A rope drum of 93 mm diameter holds each 3 mm rope by a 7 mm ball, swaged on its end and sunk in a pocket with its centre 45 mm from the drum's axis. While the rope is taut the ball stays put. During assembly, or if the rope ever goes slack, it could climb out. Design the piece that stops it.

There is an M3 thread in the rim, in the rope's own plane, 11° beyond the ball on the side away from the rope. At the tightest of the four places the rim ends 4.5 mm to one side of that plane, and the next rope's centre is 10 mm to the other side. As the drum turns, everything on it must pass a fixed block that stands 53 mm from the axis, the M3 screw's head included. Four to a machine, 120 a year.

There are only 6.5 mm between the rim and the fixed block, and a button head takes 1.65 of them. So the keeper has to be thin, and I mill it from C45 flat bar, which is stiffer than aluminium at the same thickness. It is blackened against rust.

Its underside is hollowed to the drum's 46.5 mm radius, so one screw seats it firmly and the curve keeps it from turning. Over the screw it is 3 mm thick. A nose 1.6 mm thick reaches over the ball, with its underside 47.9 mm from the axis. Measured square to that face, the ball comes to 47.7, so the keeper touches nothing while the rope is taut and gives the ball only 0.2 mm to lift.

With the screw's head, everything stays within 51.2 mm of the axis, 1.8 clear of the block. A width of 8 mm stays on the rim and well off the next rope.

CAD program (build123d, mm):

```python
"""Ball keeper. Sits on the drum beyond a rope's end; its nose keeps the ball in its pocket."""

import math
from build123d import *

def oblong(x0, x1, y0, y1, r=0):
    return [(x0 + r, y0 + r, r), (x1 - r, y0 + r, r), (x1 - r, y1 - r, r), (x0 + r, y1 - r, r)]


CLEAR = {2: 2.4, 3: 3.4, 4: 4.5, 5: 5.5, 6: 6.6, 8: 9, 10: 11}
SLIP = 0.03
HARNESS_D = 40
SLEW_BORE = 80
DRUM_R = 45
BALL_KEEPER = (47.9, 49.5)
DRUM = [(HARNESS_D, 16.5, 4), (93, 16.5), (93, 36.5), (56, 36.5), (56, 83.5), (93, 83.5), (93, 103.5), (SLEW_BORE - SLIP, 103.5), (SLEW_BORE - SLIP, 136), (HARNESS_D, 136)]
KEEPER_T = 8
LOW = (Align.CENTER, Align.CENTER, Align.MIN)
CUT = Mode.SUBTRACT
UP = (0, 0, 1)
RIGHT = (1, 0, 0)
CENTRE = [(0, 0)]


def on(z, points=CENTRE, origin=(0, 0)):
    return [(origin[0] + x, origin[1] + y, z) for x, y in points]


def band(circles, inset=0, z=0):
    """The face inside an outline."""
    rounds = [(Vector(x, y, z), r - inset) for x, y, r in circles]
    runs, edges = [], []
    for (a, ra), (b, rb) in zip(rounds, rounds[1:] + rounds[:1]):
        way = (b - a).normalized().rotate(Axis.Z, math.degrees(math.asin((ra - rb) / (b - a).length)))
        out = Vector(way.Y, -way.X)
        runs.append((a + out * ra, b + out * rb, way))
    for (start, end, way), (onward, _, _) in zip(runs, runs[1:] + runs[:1]):
        edges.append(Edge.make_line(start, end))
        if (onward - end).length > 1e-6:
            edges.append(Edge.make_tangent_arc(end, way, onward))
    return Face(Wire(edges))


def slab(outline, z0, z1, mode=Mode.ADD, inset=0):
    extrude(band(outline, inset, z0), z1 - z0, dir=UP, mode=mode)


def rod(d, z0, z1, points=CENTRE, mode=Mode.ADD):
    with Locations(*on(z0, points)):
        Cylinder(d / 2, z1 - z0, align=LOW, mode=mode)


def holes(points, d, depth, face=UP):
    """Holes from points on a face that looks the way given."""
    with Locations(*(Plane(p, z_dir=-Vector(face)).location for p in points)):
        Cylinder(d / 2, depth, align=LOW, mode=CUT)


under, top = BALL_KEEPER
with BuildPart() as keeper:
    slab(oblong(DRUM_R, top, -12, 4, 0.5), -KEEPER_T / 2, KEEPER_T / 2)
    rod(DRUM[1][0], -KEEPER_T / 2, KEEPER_T / 2, mode=CUT)
    slab([(DRUM_R, -20, 0), (under, -20, 0), (under - 2.5, -6.5, 2.5), (DRUM_R - 1, -1, 0)], -KEEPER_T / 2, KEEPER_T / 2, CUT)
    holes([(top, 0, 0)], CLEAR[3], top - DRUM_R, RIGHT)

result = keeper.part
```
